This frame carries a 0.6 kg steam walker. Datum: midway between the axles; x left, y rearward, z up, in mm.
- Six shaft bushes, seats Ø4.02, pressed into outer faces at x ±45.5: y ±26.5, z 0, and y 0, z −6.56.
- M2.5 hip screws in both sides: y ±49.5, z −1.
- Boiler and engine unit, flat face at x 8.5: Ø3.98 pilot and M3 screw at y 42, z 42; Ø2 dowel at y 42.5, z 35.5, with 0.2 play all round. Its 1.3 mm groove straddles an edge at y 46.5, z 28.5.
- Flywheel Ø37, axis x 21, z 23.1, between y −6.5 and 1.5, stays clear.
- Tank, M3 screw through the right side: y −78, z 11.5.
- Ø4 fuel pipe, axis x −24.5, z −13.06, cradled near y 36.
- Ornamental seat and console, unloaded.
- Heat, steam, spirit; 200 a year.

Everything the frame holds sits on flat faces, so one blank of 1 mm stainless 304 can give them all. It is laser-cut and folded at 1 mm inside radius, and needs no screws. Stainless stands the steam and spirit.

The sides hang from two decks. Between the decks, 53.5 mm is left open for the flywheel, and the sides dip there too. The Ø4.00 bush seats are reamed after folding, so that they line up, and grip by 0.02 mm.

A lug folded up from the rear deck takes the engine unit. Its pilot hole is reamed to Ø4.0, and the dowel's hole is Ø2.4 for the play asked. The rear deck's edge enters the unit's groove. A tab from the right side folds into a V under the pipe, and a rounded ear takes the tank's screw.

Seat and console fold on necks 4 or 5 mm wide, easily trued by hand. About 5 N at the seat's top bends the lowest: 5 × 41 / 0.67 = 306 MPa.

The part in CadQuery (millimetres):

```python
"""Chassis. Sides, decks, engine lug, pipe rest, seat and console, folded from one blank."""

from math import cos, radians, sin, sqrt, tan
import cadquery as cq

SHEET, BEND_R = 1, 1
HALF_WIDTH, DECK_Z = 45.5, 29
SIDE_TOP, DECK_EDGE = DECK_Z - SHEET - BEND_R, HALF_WIDTH - SHEET - BEND_R
SIDE_FRONT, SIDE_REAR, SIDE_BOTTOM = -79, 73.5, -9
NOSE_Z, NOSE_KNEE, NOSE_FOOT = 5.5, -68, -56
NOTCH_FRONT, NOTCH_FLOOR, NOTCH_SLOPE = -20.5, 10, (11, 7.5)
DECK_FRONT, DECK_NOSE = -80, 37
FRONT_FOLD, REAR_FOLD = (-55.5, -36.5), (17, 46.5)
CORNER_R, BLEND_R, SLOT = 3, 5, 1.2
NECK = 4  # seat and console are ornaments, trued up by hand: about 5 N at the seat's top bends its neck
EAR_R, EAR_Y = 6, -80.5
SEAT_X, SEAT_Y = -13, -54.5
RISER, PAN, BACK, WING = (24, 17), (22, 21), (21, 17), (16, 33)
PAN_RISE, BACK_LEAN, WING_FOLD, WING_TOP, WING_NECK = 10, 6, 72, 10.5, 5
CONSOLE_X, TABLE, TABLE_RISE = 24.5, (26, 23), 5
LUG, LUG_Y, LUG_NECK = (12, 16), 39, 10
REST_Y, REST_FOLD, REST_LIP, LIP_FOLD = 36, 75, (12, 4.5), 60  # a tab of the right side cradles the fuel pipe and sets the burner's height
CLEAR_M25, CLEAR_M3 = 2.6, 3.2
SEAT_D = 4
AXLE_Y = 26.5
MODULE = 0.6
GEAR_TEETH = 66
IDLER_TEETH = 25
IDLER_Z = -sqrt((MODULE * (GEAR_TEETH + IDLER_TEETH) / 2) ** 2 - AXLE_Y ** 2)
HIP = (23, -1)
ENGINE_X = 21
BLOCK_X = (-12.5, 4)
BOILER_Y, BOILER_Z, CAP_FACE = 52.5, 43.5, ENGINE_X + BLOCK_X[0]
MOUNT_AT = (-10.5, -1.5)
KEY_AT, KEY_HOLE = (-10, -8), 2.4  # a dowel in a wider hole of the lug limits the swing
TANK_Y = -75
TANK_Z = 4
TANK_SCREW_AT = (-3, 7.5)
FILL_AT = 20
PIPE_D = 4
REST_REACH, REST_LIFT = FILL_AT - BEND_R, PIPE_D / 2 - BEND_R
REST_DROP = (REST_REACH * cos(radians(REST_FOLD)) - REST_LIFT) / sin(radians(REST_FOLD))
REST_L = REST_REACH * sin(radians(REST_FOLD)) + REST_DROP * cos(radians(REST_FOLD)) + REST_LIFT * tan(radians(LIP_FOLD / 2))


def rounded(*corners):
    """A flat sheet, a polygon of corners (x, y) or (x, y, radius)."""
    sheet = cq.Workplane("XY").polyline([corner[:2] for corner in corners]).close().extrude(SHEET)
    for x, y, r in (corner for corner in corners if len(corner) == 3):
        sheet = sheet.edges(cq.selectors.NearestToPointSelector((x, y, SHEET / 2))).fillet(r)
    return sheet


def deck_outline():
    seat_left, seat_right = SEAT_X + RISER[0] / 2 + SLOT, SEAT_X - RISER[0] / 2 - SLOT
    lug_root, lug_front = CAP_FACE + SHEET + BEND_R, LUG_Y - LUG[0] / 2 - SLOT
    lug_tip = CAP_FACE - LUG[1] - SLOT
    front = rounded((-DECK_NOSE, DECK_FRONT), (DECK_NOSE, DECK_FRONT), (DECK_EDGE, FRONT_FOLD[0]), (DECK_EDGE, FRONT_FOLD[1]),
                    (seat_left, FRONT_FOLD[1]), (seat_left, SEAT_Y), (seat_right, SEAT_Y), (seat_right, FRONT_FOLD[1]),
                    (-DECK_EDGE, FRONT_FOLD[1]), (-DECK_EDGE, FRONT_FOLD[0]))
    rear = rounded((-DECK_EDGE, REAR_FOLD[0]), (DECK_EDGE, REAR_FOLD[0]), (DECK_EDGE, REAR_FOLD[1]), (lug_root, REAR_FOLD[1]),
                   (lug_root, lug_front), (lug_tip, lug_front), (lug_tip, REAR_FOLD[1]), (-DECK_EDGE, REAR_FOLD[1]))
    return front.union(rear)


BUSH_PLACES = [(-AXLE_Y, 0), (0, IDLER_Z), (AXLE_Y, 0)]
TANK_SCREW = (TANK_Y + TANK_SCREW_AT[0], TANK_Z + TANK_SCREW_AT[1])


def side_outline(side, seat_d):
    """The left (1) or right (-1) side, hanging from its fold; the right one has the ear for the tank."""
    spot = lambda y, z, *r: (-side * y, SIDE_TOP - z, *r)
    nose = [(SIDE_FRONT, NOSE_Z, CORNER_R)] if side > 0 else [(SIDE_FRONT, NOSE_Z + 2 * EAR_R), (EAR_Y, NOSE_Z + 2 * EAR_R), (EAR_Y, NOSE_Z)]
    corners = [(SIDE_FRONT, SIDE_TOP), *nose, (NOSE_KNEE, NOSE_Z, 2 * BLEND_R), (NOSE_FOOT, SIDE_BOTTOM, CORNER_R),
               (SIDE_REAR, SIDE_BOTTOM, CORNER_R), (SIDE_REAR, SIDE_TOP, CORNER_R), (REAR_FOLD[0], SIDE_TOP), (REAR_FOLD[0], NOTCH_FLOOR, BLEND_R),
               (NOTCH_FRONT + NOTCH_SLOPE[0], NOTCH_FLOOR, CORNER_R), (NOTCH_FRONT, NOTCH_FLOOR + NOTCH_SLOPE[1]), (NOTCH_FRONT, SIDE_TOP)]
    plate = rounded(*(spot(*corner) for corner in corners))
    plate = plate.moveTo(*spot(0, IDLER_Z)).circle(BLEND_R).extrude(SHEET)
    if side < 0:
        ear = (
            cq.Workplane("XY")
            .moveTo(*spot(EAR_Y, NOSE_Z))
            .threePointArc(spot(EAR_Y - EAR_R, NOSE_Z + EAR_R), spot(EAR_Y, NOSE_Z + 2 * EAR_R))
            .close()
            .extrude(SHEET)
        )
        plate = plate.union(ear).pushPoints([spot(*TANK_SCREW)]).circle(CLEAR_M3 / 2).cutBlind(SHEET)
    return (
        plate
        .pushPoints([spot(*place) for place in BUSH_PLACES])
        .circle(seat_d / 2)
        .cutBlind(SHEET)
        .pushPoints([spot(end * (AXLE_Y + HIP[0]), HIP[1]) for end in (-1, 1)])
        .circle(CLEAR_M25 / 2)
        .cutBlind(SHEET)
    )


def leaf(size, tip_r=0):
    """A rectangular panel that stands on its fold."""
    half, tip = size[0] / 2, [tip_r] * (tip_r > 0)
    return rounded((-half, 0), (half, 0), (half, size[1], *tip), (-half, size[1], *tip))


def wing_outline(side):
    top, foot = -side * WING_NECK / 2, side * (WING[1] - WING_NECK / 2)
    return rounded((top, 0), (foot, 0, CORNER_R), (foot, WING[0], CORNER_R), (top, WING[0], CORNER_R))


LUG_HOLES = [((BOILER_Y + at[0], BOILER_Z + at[1]), diameter) for at, diameter in ((MOUNT_AT, SEAT_D), (KEY_AT, KEY_HOLE))]


def lug_outline(stock):
    lug = leaf(LUG, CORNER_R / 2)
    for (y, z), diameter in LUG_HOLES:
        lug = lug.pushPoints([(y - LUG_Y, z - DECK_Z - BEND_R)]).circle((diameter - stock) / 2).cutBlind(SHEET)
    return lug


def chassis_folds(stock=0):
    """Each panel: the panel it hangs on, where and which way it leaves that, the angle (up is positive), its necks (middle, width), its outline.
    The holes that are finished after folding are smaller by stock."""
    necks = lambda side: [(-side * sum(fold) / 2, fold[1] - fold[0]) for fold in (FRONT_FOLD, REAR_FOLD)]
    wing_root = WING_TOP - WING_NECK / 2
    return {
        "left side": ("deck", (DECK_EDGE, 0), 0, -90, necks(1), side_outline(1, SEAT_D - stock)),
        "right side": ("deck", (-DECK_EDGE, 0), 180, -90, necks(-1), side_outline(-1, SEAT_D - stock)),
        "rest": ("right side", (REST_Y, SIDE_TOP - SIDE_BOTTOM), 90, -REST_FOLD, [(0, REST_LIP[0])], leaf((REST_LIP[0], REST_L))),
        "lip": ("rest", (0, REST_L), 90, -LIP_FOLD, [(0, REST_LIP[0])], leaf(REST_LIP, CORNER_R / 2)),
        "lug": ("deck", (CAP_FACE + SHEET + BEND_R, LUG_Y), 180, 90, [(0, LUG_NECK)], lug_outline(stock)),
        "console": ("deck", (CONSOLE_X, DECK_FRONT), -90, 90, [(0, NECK)], leaf(RISER)),
        "table": ("console", (0, RISER[1]), 90, 90 - TABLE_RISE, [(0, NECK)], leaf(TABLE, CORNER_R / 2)),
        "riser": ("deck", (SEAT_X, SEAT_Y), 90, 90, [(0, NECK)], leaf(RISER)),
        "pan": ("riser", (0, RISER[1]), 90, PAN_RISE - 90, [(0, NECK)], leaf(PAN)),
        "back": ("pan", (0, PAN[1]), 90, 90 - PAN_RISE - BACK_LEAN, [(0, NECK)], leaf(BACK, CORNER_R)),
        "left wing": ("back", (BACK[0] / 2, wing_root), 0, WING_FOLD, [(0, WING_NECK)], wing_outline(1)),
        "right wing": ("back", (-BACK[0] / 2, wing_root), 180, WING_FOLD, [(0, WING_NECK)], wing_outline(-1)),
    }


places = {"deck": cq.Location((0, 0, DECK_Z - SHEET))}
chassis = cq.Workplane(obj=deck_outline().val().moved(places["deck"]))
for name, (parent, root, heading, angle, necks, outline) in chassis_folds().items():
    start = places[parent] * cq.Location((root[0], root[1], 0), (0, 0, heading - 90))
    centre = SHEET + BEND_R if angle > 0 else -BEND_R
    for middle, width in necks:
        bend = (
            cq.Workplane("XZ")
            .moveTo(middle, SHEET / 2)
            .rect(width, SHEET)
            .revolve(abs(angle), (0, centre), (angle, centre))
        )
        chassis = chassis.union(bend.val().moved(start))
    places[name] = start * cq.Location((0, 0, centre), (angle, 0, 0)) * cq.Location((0, 0, -centre))
    chassis = chassis.union(outline.val().moved(places[name]))

result = chassis
```
